Design the piece between a trailer's jockey wheel and its drawbar.

- The jockey wheel's outer tube is 60 mm in diameter and stands upright. Its axis is 45 mm behind the rear face of a 10 mm steel upright.
- The upright is 160 wide and ends 50 above the middle of the bolt pattern.
- Bolt pattern in the upright: six M10, at 50 each side of the centre line, in rows at -30, 0 and +30. The nuts go on from behind, with a socket.
- Loads: 750 N up the tube; when the wheel hits a kerb, 750 N rearward at the ground, 540 below the middle of the pattern.
- The jockey wheel must come off as a unit for repair.
- Outdoors, 1,500 a year.

Between the upright's face and the tube there are 45 - 30 = 15 mm. A plate of exactly that thickness fills the gap, so the tube is welded straight to it, with no packers or bent feet.

The plate is S235, 160 x 100, as wide as the upright and flush with its top. The outer rows of holes are 20 from the edges. A kerb knock tips the plate about its upper edge: 750 N x 590 mm is 443 N m, and each of the lowest bolts pulls 1.9 kN, little for an M10.

The holes are 11 wide. At 50 from the centre line they leave 20 to the tube's side, room for weld and socket.

The outline is laser-cut with corners of 10. The holes are drilled, for a clean bore through 15 mm. Zinc plating follows the welding.

CAD program (CadQuery, mm):

```python
"""Jockey flange."""

import cadquery as cq

SIDES = (-1, 1)
UPRIGHT_HALF = 80
FLANGE_H = 100
FLANGE_T = 15
FLANGE_BOLT_X = 50
FLANGE_BOLT_Z = (510, 540, 570)

FLANGE_HOLES = [(s * FLANGE_BOLT_X, z - FLANGE_BOLT_Z[1]) for s in SIDES for z in FLANGE_BOLT_Z]

result = (
    cq.Workplane("XY")
    .box(2 * UPRIGHT_HALF, FLANGE_H, FLANGE_T)
    .edges("|Z")
    .fillet(10)
    .faces(">Z")
    .workplane(origin=(0, 0, 0))
    .pushPoints(FLANGE_HOLES)
    .hole(11)
)
```
